Two main frames carry the rotor booms of a 690 kg cargo drone. Each has two parallel cross plates, 106 mm apart; this is the outer one.

Datum: the hull's centre line (y) and the underside of the two lengthwise box tubes (z).
- The tubes, 60 wide and 40 high with 4 mm walls, end at this plate, centred at y = ±410.
- A boom's root block meets the inner face at y = ±428 to 453, z = 80 to 250. At full thrust each block brings 2,640 N upward and 1,810 N·m that bends the frame across the hull, shared with the other plate.
- A bar that takes a leg's bolts meets it at y = ±320 to 380, z = 0 to 16.
- At the front frame, four data leads a side pass at y = ±145 to 175, z = 197.
- At the rear frame, one switch lead a side passes at y = ±26, z = 89. Other leads cross over both frames at z = 298 or higher.
- At the front frame, a shelf 480 wide is welded to the outer face, with its underside at z = 185. Two gussets under it meet the plate at y = ±95, z = 75 to 185.
- Two caps, 3 mm thick, join the plate to the other one along its bottom and top edges, from y = -320 to 320.
- Hull skin: inner faces at y = ±485 and z = -0.2, with a 52 mm radius at the bottom corners.
- Everything is joined for life.
- 60 a year.

The hard part is getting the root's load into the thin-walled tubes. A plate that only stood on them would pull at their top walls in flight. This one straddles each tube's end and reaches 30 mm down its outer wall, so that the weld loads that wall in shear. Both upper corners of the notch have a 5 mm radius: a sharp one would leave the weld a gap of 2.6 mm to the tube's 6 mm corner, against 0.6 mm at a rounded one.

The plate is 6061, 4.76 mm thick, 912 mm wide and 290 mm high, cut by laser and welded.

Windows save weight where the blocks don't land. Bending across the hull goes through the strips above and below them, and the top one is 35 mm high at the least. Half the moment over 250 mm between top and bottom strip gives 3.6 kN, or 22 MPa. The welds at the tubes are the place to test.

A window of 115 x 70 mm on each side passes the data leads, with 14 mm corners that an edge trim can follow.

CAD program (CadQuery, mm):

```python
"""Outer frame."""

import cadquery as cq

BELLY_Z = 1372
SKIN = 3
BOND = 0.2  # sealant between the hull's skin and the tubes, and the notches' play at the tubes' sides
OUTER_T = 4.76
FRAME_YS = (482, 456)
OUTER_TOP = 1665
KEEL, KEEL_Y, KEEL_Z = (60, 40, 4), 410, BELLY_Z + SKIN + BOND  # lower longerons
FLOOR_Z = KEEL_Z + KEEL[1]
SADDLE = (30, 6, 5)  # an outer plate reaches down each keel's outer wall: depth, width at the tip, radius over the keel's upper corners
HUB_WINDOW = (120, 1560, 235, 1630)
WINDOW_R = 14


def panel(corners, thickness, windows=(), radius=WINDOW_R):
    """A flat piece on z = 0 with lightening windows (x0, y0, x1, y1)."""
    piece = cq.Workplane("XY").polyline(corners).close().extrude(thickness)
    for x0, y0, x1, y1 in windows:
        window = (
            cq.Workplane("XY")
            .center((x0 + x1) / 2, (y0 + y1) / 2)
            .rect(abs(x1 - x0), abs(y1 - y0))
            .extrude(thickness)
            .edges("|Z")
            .fillet(radius)
        )
        piece = piece.cut(window)
    return piece


def both_sides(half):
    return [*half, *[(-x, y) for x, y in half[::-1]]]


def paired(*windows):
    return [(side * x0, y0, side * x1, y1) for x0, y0, x1, y1 in windows for side in (1, -1)]


def make_outer_frame():
    """It straddles the tubes' ends and is welded round them on both faces, so that a root block's load enters their outer walls in shear.

    It lies flat: x is the brief's y, y is the brief's z plus 1375.2, and z = 0 is the inner face.
    """
    (keel, flank), (depth, tip, radius) = (KEEL_Y + side * (KEEL[0] / 2 + BOND) for side in (-1, 1)), SADDLE
    saddle = ((keel, KEEL_Z), (keel, FLOOR_Z), (flank, FLOOR_Z), (flank, FLOOR_Z - depth), (flank + tip, FLOOR_Z - depth), (FRAME_YS[1], FLOOR_Z))
    half = (*saddle, (FRAME_YS[1], OUTER_TOP - 25), (FRAME_YS[1] - 40, OUTER_TOP))
    windows = [(-70, 1580, 70, 1630), (-70, 1420, 70, 1535), *paired(HUB_WINDOW, (120, 1420, 235, 1535), (262, 1455, 385, 1620))]
    return (
        panel(both_sides(half), OUTER_T, windows)
        .edges("|Z")
        .filter(lambda e: abs(e.Center().y - FLOOR_Z) < 0.1 and abs(e.Center().x) < flank + 0.1)
        .fillet(radius)
    )


result = make_outer_frame()
```
